- Job: covers the carriage drive at the loading end of a benchtop machine, where hands work.
- Datum: top face of the base plate, its end edge and its left long edge. Left and right are as seen from the machine, looking out toward that end. The plate is 357 wide and 9.5 mm thick.
- M4 threads open in the plate's underside, 8 mm from each long edge, 53.3 and 123.3 mm from the end edge.
- To cover: coupling and motor, 267 to 356 mm from the left edge and up to 43 high; a sensor within 55 mm of the end edge, 32 high, whose face may show; a motor lead on the right, as far as 224 mm from the end edge. The end blocks may show.
- A carriage plate sweeps 44 to 246 mm from the left edge and 56 to 138 mm from the end edge, its underside 41 high. A cylinder on it sweeps on to 275 mm, its underside 49 high. The drive pushes with up to 280 N, at up to 250 mm/s.
- A valve stands 224 to 284 mm from the left edge and 156 to 214 mm from the end edge, up to 42 high; its hose and lead rise within 250 mm of the left edge. Behind it, valve coils up to 60 high begin 240 mm from the end edge.
- Dry workshop; 150 a year.

The cover has to fit between a 43 mm motor block and a cylinder that passes at 49 mm. Thin sheet does that: with 1.5 mm steel and the top at 47 mm, I have 2.5 mm below and 2 mm above.

It is laser cut, folded and coated. A window in the top lets the carriage through, with 14 and 9 mm beyond its travel and 2.7 mm beside it. The right arm runs back 233 mm to cover the lead; the left one stops at 142 mm.

By itself the window would let the carriage crush a finger. The plate closes to 14 and 9 mm from its ends, where a finger needs 25 mm, and the cylinder passes 20 mm over the right end. A longer window is no cure, as the parts to be covered start 12 mm beyond it. So I ask the designer of the controls for a two-hand control that lets the carriage travel only while both buttons are held. A clamp on the carriage holds the cable meanwhile, so both hands are free. It starts only if both are pressed within 0.5 s of each other, and both must be let go before the next start, so that tying one down doesn't free a hand. They stand on the bench, shrouded, at least 260 mm apart and 410 mm from the window: 250 mm of reach, and 160 mm for a hand at 1.6 m/s while the carriage stops, which may take 0.1 s at most. The window is safe only with this control, so the machine mustn't run without it.

The sides fold under the base in 18 mm lips, so the screws are out of sight and out of reach of sleeves. The sides stand 1.5 mm off the base's long edges, which gives the inside bend radius room. The front slopes back over its upper 23 mm where the operator's wrists pass. Seams of 0.5 mm part nose and cheeks, and the open cut edges are brushed to a 0.3 mm chamfer before coating.

CAD program (build123d, mm):

```python
"""Guard. Its cut edges are brushed to a chamfer, up to the reliefs of the bends.

z = 0 is the base plate's top face. x = 0 lies 20 mm to the right of its left long edge.
y = 0 is the nose's outer face, 1.72 mm outside the base's end edge; the machine lies toward -y.
"""

from itertools import product as every
from build123d import *

X, Y, Z = Vector(1, 0, 0), Vector(0, 1, 0), Vector(0, 0, 1)
UP = (Align.CENTER, Align.CENTER, Align.MIN)


def spots(x, y, z):
    """A hole pattern: every combination of the given coordinates."""
    return [Vector(p) for p in every(*(v if isinstance(v, tuple) else (v,) for v in (x, y, z)))]


def facing(point, way):
    """A place at point whose z axis looks along way."""
    way = Vector(way)
    return Plane(point, x_dir=Y if abs(way.X) > 0.9 else X - way * way.X, z_dir=way).location


CLEARANCE = {3: 3.4, 4: 4.5, 5: 5.5, 6: 6.6, 8: 9}
SHEET = 1.52
BEND = 2 * SHEET  # outside radius of a bend
SEAM = 0.2
EDGE_CHAMFER = 0.3  # on the open cut edges
BASE_T = 9.53
BASE_X = (-20, 337)
GUARD_H = 47
GUARD_CHAMFER = 23
GUARD_LIP = 18
GUARD_WINDOW_X, GUARD_RAIL, GUARD_ARMS = (10, 235), 55, (144, 235)  # the window's ends are safe only with two-hand control of the carriage
GUARD_SEAM = 0.5  # between the nose and each cheek
GUARD_SPOTS = spots((BASE_X[0] + 8, BASE_X[1] - 8), (-55, -125), -BASE_T - SHEET)


def boss(points, way, d, length, mode=Mode.ADD):
    with Locations(*(facing(p, way) for p in points)):
        Cylinder(d / 2, length, align=UP, mode=mode)


def drill(points, face, d, depth):
    """Holes into the face that looks along face."""
    boss(points, -face, d, depth, Mode.SUBTRACT)


def cut_edges(part):
    """Where the laser's cut meets the two faces of a sheet."""
    def through(edge):
        return abs(edge.length - SHEET) < 0.001

    rims = [edge for face in part.faces() if face.edges().filter_by(through) for edge in face.edges()]
    return part.edges().filter_by(lambda edge: edge in rims and not through(edge))


def outline(*corners, mode=Mode.ADD):
    """A polygon in the open sketch; a corner (u, v, r) is rounded."""
    face = Face(Wire.make_polygon([c[:2] for c in corners]))
    for u, v, r in (c for c in corners if len(c) > 2):
        face = face.fillet_2d(r, [face.vertices().sort_by_distance((u, v, 0))[0]])
    add(face, mode=mode)


def inside_of(points, t):
    """The line that runs t to the left of a polyline."""
    points = [Vector(p) for p in points]
    left = [Z.cross((b - a).normalized()) for a, b in zip(points, points[1:])]
    return [p + (a + b) * (t / (1 + a.dot(b))) for p, a, b in zip(points, [left[0], *left], [*left, left[-1]])]


def strip(points, t=SHEET):
    """The section of bent sheet that lies left of a polyline; the inside radius is one thickness."""
    near, far = [Vector(p) for p in points], inside_of(points, t)
    turns = [(b - a).cross(c - b).Z > 0 for a, b, c in zip(near, near[1:], near[2:])]
    sides = [[(line[0].X, line[0].Y), *((p.X, p.Y, 2 * t if left == outer else t) for p, left in zip(line[1:], turns)), (line[-1].X, line[-1].Y)]
             for line, outer in ((near, True), (far, False))]
    outline(*sides[0], *reversed(sides[1]))


def across(y):
    """The x-z sketch plane at y; it looks toward -y."""
    return Plane.XZ.offset(-y)


def along(x):
    """The y-z sketch plane at x; it looks toward +x."""
    return Plane.YZ.offset(x)


brushed = True

x0, x1 = BASE_X[0] - BEND, BASE_X[1] + BEND
low = -BASE_T - SHEET
flat_to = -GUARD_CHAMFER - BEND
with BuildPart() as guard:
    with BuildSketch(Plane.XY.offset(GUARD_H)):
        outline((x0 + BEND, flat_to), (x0 + BEND, -GUARD_ARMS[0]), (GUARD_WINDOW_X[0], -GUARD_ARMS[0], 2), (GUARD_WINDOW_X[0], -GUARD_RAIL, 2),
                (GUARD_WINDOW_X[1], -GUARD_RAIL, 2), (GUARD_WINDOW_X[1], -GUARD_ARMS[1], 2), (x1 - BEND, -GUARD_ARMS[1]), (x1 - BEND, flat_to))
    extrude(amount=-SHEET)
    with BuildSketch(along(x0 + BEND)):
        strip([(0, low), (0, GUARD_H - GUARD_CHAMFER), (-GUARD_CHAMFER, GUARD_H), (flat_to, GUARD_H)])
    extrude(amount=x1 - x0 - 2 * BEND)
    with BuildSketch(along(x0 + SHEET + GUARD_SEAM)):
        strip([(0, low + BEND), (0, GUARD_H - GUARD_CHAMFER), (BEND - GUARD_CHAMFER, GUARD_H - BEND)])
    extrude(amount=x1 - x0 - 2 * (SHEET + GUARD_SEAM))
    for x, inward, arm in ((x0, 1, GUARD_ARMS[0]), (x1, -1, GUARD_ARMS[1])):
        with BuildSketch(across(flat_to)):
            strip([(x + inward * 2 * BEND, GUARD_H), (x, GUARD_H), (x, low), (x + inward * GUARD_LIP, low)][::inward])
        extrude(amount=arm + flat_to)
        with BuildSketch(along(x)):
            outline((flat_to, low + BEND), (0, low + BEND), (0, GUARD_H - GUARD_CHAMFER), (BEND - GUARD_CHAMFER, GUARD_H - BEND), (flat_to, GUARD_H - BEND))
        extrude(amount=inward * SHEET)
    if brushed:
        chamfer(cut_edges(guard.part).filter_by(lambda edge: abs(edge.center().Y - flat_to) > SEAM), EDGE_CHAMFER)
    drill(GUARD_SPOTS, -Z, CLEARANCE[4], SHEET)

result = guard.part
```
